This part hangs under a magnetizing fixture's top plate and holds and cools the head above; sixty are needed a year. From the head's axis (y to the rear) and the plate's underside, M5 screws come at (±27.5, ±27.5) and 4 mm pins fit at (±35, -8); the 28 mm core bore spans heights 13.5 to 31.5, with a 3 mm key at the rear, the cap's spigot ends at 30.5 with six M1.6 screws on a 24.4 circle, and a 19 mm rotor boss reaches down to 7. Underneath, a terminal plate takes M4 screws at (±34, ±19), two 800 V wires pass at (19, ±12.5), and sensor leads near y = -20 leave forward; two G1/8 fittings beyond y = 33 bring water, 1 l/min at 4 bar, to carry off 15 W; it bears 300 N either way, earths the core and takes three earth lugs.

The 19 mm boss needs a 20 mm bore, which leaves a wall of 3.95 mm in the 27.9 mm hub, too thin for a 4.5 mm water passage. So the hub conducts: over 20 mm the drop is 15 × 0.02 / (167 × 0.000297) = 6 K in aluminium. Hub and flange are milled from one piece of 6061, with no joint in the heat's way, and hard anodised except under the core and earth lugs.

Two 4.5 mm legs, drilled at 16 degrees through the ports, miss the threads and meet under the hub without a plug. The 16 mm flange leaves 3.1 mm above and below each G1/8 thread.

The core stands on a 32 mm shoulder. The hub ends at 30 mm, 0.5 mm short of the spigot, so the cap's screws squeeze the core. Counterbores 6 mm deep keep the terminal plate's screw heads clear of the top plate, and a channel in the underside leads the sensor wires forward.

The part in build123d (millimetres):

```python
"""Head support. Flange with a V-shaped water passage, and the hub that carries the core and leads its heat down."""

from math import cos, radians, sin, tan
from build123d import *

UP = (Align.CENTER, Align.CENTER, Align.MIN)
DOWN = (Align.CENTER, Align.CENTER, Align.MAX)
G18 = 9.73  # G1/8 pipe thread, ISO 228
PITCH = {1.6: 0.35, 3: 0.5, 4: 0.7, 5: 0.8, 6: 1, G18: 0.907}
TAP_DRILL = {1.6: 1.25, 3: 2.5, 4: 3.3, 5: 4.2, 6: 5, G18: 8.8}
CLEAR = {1.6: 1.8, 3: 3.2, 4: 4.5, 5: 5.5, 6: 6.6}


def corners(x, y, about=(0, 0)):
    return [(about[0] + i * x, about[1] + j * y) for i, j in ((-1, -1), (1, -1), (1, 1), (-1, 1))]


def polar(r, angle):
    return r * cos(radians(angle)), r * sin(radians(angle))


EDGE = 0.4
HEAD_SCREW_AT = 27.5
BLIND = 7.8  # thread depth of the two M4 earth holes in the flange's rear face
HEAD_H = 37
BORE_D = 20
CORE_Z = 13.5
CORE_BORE = 28
KEY_W = 3
KEY_L = 16
KEY_SUNK = 1.8
CAP_H = 6.5
CAP_SCREWS = [polar(12.2, 60 * i) for i in range(6)]
HUB_D, SHOULDER_D, CAP_THREAD = CORE_BORE - 0.1, 32, 4
HUB_H = HEAD_H - CAP_H - 0.5  # short of the cap, so that the cap squeezes the core
KEY_R = HUB_D / 2 - KEY_SUNK
PULSE_R = 22
BAR_Y = 12.5
TAIL_X = 19
PULSE_TAILS, SENSE_TAILS = [(TAIL_X, s * BAR_Y) for s in (-1, 1)], [(-12, -20), (-6, -20)]
PROBES_AT = [polar(PULSE_R, tooth) for tooth in (-90, -60)]  # the NTC that is read, and the PTC that trips
FLANGE_L, FLANGE_W, FLANGE_T, FLANGE_R, BORE_FLOOR = 80, 70, 16, 2, 2
TAIL_HOLE = 6
LEAD_HOLES = [(TAIL_HOLE, PULSE_TAILS), (3.3, SENSE_TAILS + PROBES_AT)]
CHANNEL_W = 34
CHANNEL_H = 8
CHANNEL_Y = -16
CHANNEL_R = 3
WATER_X = 11
PORT_DEPTH = 11
LEG_D, LEG_ANGLE, LEG_DEPTH = 4.5, 16, 47  # drilled through the ports, the two legs meet under the hub and need no plug
LEG_X = WATER_X + 6 * tan(radians(LEG_ANGLE))
REAR_FACE = Pos(0, FLANGE_W / 2, -FLANGE_T / 2) * Rot(X=-90)
PORTS = [REAR_FACE * Pos(s * WATER_X, 0) for s in (-1, 1)]
LEGS = [REAR_FACE * Pos(s * LEG_X, 0) * Rot(Y=s * LEG_ANGLE) for s in (-1, 1)]
DECK_SCREWS, DECK_BORE, DECK_SINK = corners(34, 19), 8, 6
HEAD_PINS = [(-35, -8), (35, -8)]
HEAD_PIN_D = 4
HEAD_PIN_FIT = 0.02
HEAD_PIN_SEAT = HEAD_PIN_D - HEAD_PIN_FIT  # P7, a press fit for the ISO 2338 m6 pins
EARTH_X, MAIN_EARTH_Y, MAIN_THREAD = 34, 10, 13
FLANGE_EARTHS = [REAR_FACE * Pos(s * EARTH_X, 0) * Rot(Z=turn) for s, turn in ((-1, 180), (1, 90))]
MAIN_EARTH = Pos(-FLANGE_L / 2, MAIN_EARTH_Y, -FLANGE_T / 2) * Rot(0, -90, -110)


def tapped(d, depth):
    """The room of a blind tapped hole, from z = 0 downward."""
    with BuildPart(mode=Mode.PRIVATE) as hole:
        Cylinder(d / 2, depth, align=DOWN)
        Cylinder(TAP_DRILL[d] / 2, depth + 1.6 * PITCH[d], align=DOWN)
    return hole.part


def channel():
    """The room of the sensor channel in the flange's underside."""
    with BuildPart(mode=Mode.PRIVATE) as room:
        with BuildSketch(Plane.XY.offset(-FLANGE_T)) as outline:
            with Locations((0, CHANNEL_Y)):
                Rectangle(CHANNEL_W, FLANGE_W / 2 + CHANNEL_Y, align=(Align.CENTER, Align.MAX))
            fillet(outline.vertices().group_by(Axis.Y)[-1], CHANNEL_R)
        extrude(amount=CHANNEL_H)
    return room.part


with BuildPart() as support:
    with BuildSketch():
        RectangleRounded(FLANGE_L, FLANGE_W, FLANGE_R)
    extrude(amount=-FLANGE_T)
    with Locations(DECK_SCREWS):
        CounterBoreHole(CLEAR[4] / 2, DECK_BORE / 2, DECK_SINK)
    Cylinder(SHOULDER_D / 2, CORE_Z, align=UP)
    Cylinder(HUB_D / 2, HUB_H, align=UP)
    with Locations((0, 0, BORE_FLOOR)):
        Cylinder(BORE_D / 2, HUB_H, align=UP, mode=Mode.SUBTRACT)
    chamfer(support.edges().group_by(Axis.Z)[-1], EDGE)
    with BuildSketch(Plane.XZ.offset(-KEY_R)), Locations((0, HUB_H)):
        SlotOverall(2 * KEY_L, KEY_W, rotation=90)
    extrude(amount=-KEY_W, mode=Mode.SUBTRACT)
    for d, places in LEAD_HOLES + [(5, corners(HEAD_SCREW_AT, HEAD_SCREW_AT)), (HEAD_PIN_SEAT, HEAD_PINS)]:
        with Locations(places):
            Hole(d / 2)
    add(channel(), mode=Mode.SUBTRACT)
    add([Pos(*p, HUB_H) * tapped(1.6, CAP_THREAD) for p in CAP_SCREWS], mode=Mode.SUBTRACT)
    add([MAIN_EARTH * tapped(6, MAIN_THREAD), *[place * tapped(4, BLIND) for place in FLANGE_EARTHS]], mode=Mode.SUBTRACT)
    add([place * tapped(G18, PORT_DEPTH) for place in PORTS], mode=Mode.SUBTRACT)
    with Locations(LEGS):
        Cylinder(LEG_D / 2, LEG_DEPTH, align=DOWN, mode=Mode.SUBTRACT)
        with Locations((0, 0, -LEG_DEPTH)):
            Cone(0, LEG_D / 2, 0.3 * LEG_D, align=DOWN, mode=Mode.SUBTRACT)

result = support.part
```
